Design the piece that carries a truck's whole steered drive and bolts up under a 12 mm deck. All positions are from the steering axis, x across and y along the truck. The deck has eight 13.5 mm holes at x = ±55 and ±165, y = ±137.5, and pin holes of 10.2 mm at (110, 137.5) and (-110, -137.5). Below hangs a slewing bearing of 240 mm diameter, with eight M8 screws coming up on a 108.5 mm radius; its inner ring turns, with a ring gear under it that meshes with the steering pinion and the encoder's pinion, and with parts just above it, level with this piece, that sweep an 88 mm radius. A steering pinion's carrier (42 mm snout, four M5 on a 26 mm radius) and an encoder (36 mm snout, three M4 on 24 mm) stand 143 mm out at 160° and -160°. Two M14 x 1.5 stop posts sit 148 mm out at ±142°, and an M8 x 1 switch at (149, 0). Gear play is 0.2 mm; the wheel pushes up with 7 kN, and the brake makes it drag with 2.8 kN at the floor, 330 mm below this piece's middle. Room is 398 by 312 mm; 400 a year.

Gear play sets the accuracy. With 20° teeth, 0.2 mm of play is gone once the centres close in by 0.2 / (2 tan 20°) = 0.27 mm. So the bearing sits in a recess of 240.15 mm, which lets it stray by no more than 0.075 mm. The recess and both snouts' holes are milled in one set-up.

The plate is S355, 370 by 310 by 15 mm. The recess is 3 mm deep and leaves 12 mm, enough for the bearing's M8 threads. The deck's M12 screws come from above into tapped holes, so the drive can be lifted in from below and bolted without reaching under it. Two pressed 10 mm pins place it.

A 186 mm hole leaves 5 mm round the turning parts. Even as a plain beam between the rows of deck screws, the plate would see no more than 7 × 0.275 / 4 = 0.48 kN m from the wheel's push. Braking on a straight run adds 2.8 × 0.33 / 2 = 0.46 kN m. Together they make 0.94 kN m, or about 223 MPa on the 176 × 12 mm left beside the hole; S355 yields at 355 MPa.

The outline and openings are laser-cut; holes are then drilled, reamed and tapped in a jig.

CAD program (build123d, mm):

```python
"""Drive plate."""

import math
from build123d import *

def sin(degrees):
    return math.sin(math.radians(degrees))


def cos(degrees):
    return math.cos(math.radians(degrees))


def polar(radius, degrees, x=0):
    return (x + radius * cos(degrees), radius * sin(degrees))


SIDES = (-1, 1)
CLEAR = {3: 3.4, 4: 4.5, 5: 5.5, 6: 6.6, 8: 9, 10: 11, 12: 13.5}
DRIVE_PLATE = (370, 310, 15)
DRIVE_SCREWS = [(i * 55, j * 137.5) for i in (-3, -1, 1, 3) for j in SIDES]
DRIVE_DOWELS = [(s * 110, s * 137.5) for s in SIDES]
SLEW = (115, 240, 28)
SLEW_OUTER_R = 108.5
SLEW_PILOT, SLEW_RECESS, PLATE_HOLE = SLEW[1] + 0.15, 3, 186  # the recess centres the bearing, and so the ring gear, within 0.1 of both pinions
SLEW_ANGLES = [22.5 + 45 * k for k in range(8)]
STEER_MODULE = 2
RING_TEETH = 123
PINION_TEETH = 20
PINION_R, PINION_ANGLE = STEER_MODULE * (RING_TEETH + PINION_TEETH) / 2, 160
REDUCER_R = 26
ENCODER_PILOT = 36
ENCODER_R = 24
CARRIER_PILOT = 42
STOP_POST_AT = polar(148, 142)
GEAR_MODULE = 1.25
MOTOR_TEETH = 25
GEAR_TEETH = 100
UPRIGHT_X = GEAR_MODULE * (MOTOR_TEETH + GEAR_TEETH) / 2
NOSE_SCREWS = [polar(71, a, UPRIGHT_X) for a in (-45, 0, 45)]


def holes(points, d):
    with Locations(*points):
        Circle(d / 2, mode=Mode.SUBTRACT)


def section(*points):
    """The half section of a round piece through (diameter, z); a third number chamfers that corner."""
    corners = [Vector(p[0] / 2, p[1]) for p in points]
    path = []
    for k, (p, corner) in enumerate(zip(points, corners)):
        near = (corners[k - 1], corners[(k + 1) % len(corners)])
        path += [corner + (n - corner).normalized() * p[2] for n in near] if len(p) > 2 else [corner]
    with BuildSketch(Plane.XZ) as half:
        Polygon(*path, align=None)
    return half.sketch


def ring_of(d, count, start=0):
    return [polar(d / 2, start + 360 * k / count) for k in range(count)]


def pinion_place(s):
    """At the steering pinion's carrier (1) or the encoder (-1); x points away from the steering axis."""
    return Location((*polar(PINION_R, s * PINION_ANGLE), 0), s * PINION_ANGLE)


def reducer_screws():
    return [tuple((pinion_place(1) * Pos(p)).position)[:2] for p in ring_of(2 * REDUCER_R, 4, 45)]


def encoder_screws():
    return [tuple((pinion_place(-1) * Pos(p)).position)[:2] for p in ring_of(2 * ENCODER_R, 3)]


def stop_posts():
    return [(STOP_POST_AT[0], s * STOP_POST_AT[1]) for s in SIDES]


with BuildPart() as plate:
    with BuildSketch():
        RectangleRounded(*DRIVE_PLATE[:2], 6)
        holes([(0, 0)], PLATE_HOLE)
        holes(DRIVE_SCREWS, 12)
        holes(stop_posts(), 14)
        holes([polar(SLEW_OUTER_R, a) for a in SLEW_ANGLES] + [NOSE_SCREWS[1]], 8)
        holes(DRIVE_DOWELS, 10)
        holes([polar(PINION_R, PINION_ANGLE)], CARRIER_PILOT)
        holes([polar(PINION_R, -PINION_ANGLE)], ENCODER_PILOT)
        holes(reducer_screws(), CLEAR[5])
        holes(encoder_screws(), CLEAR[4])
    extrude(amount=DRIVE_PLATE[2])
    revolve(section((0, 0), (SLEW_PILOT + 1, 0), (SLEW_PILOT, 0.5), (SLEW_PILOT, SLEW_RECESS), (0, SLEW_RECESS)), Axis.Z, mode=Mode.SUBTRACT)

result = plate.part
```
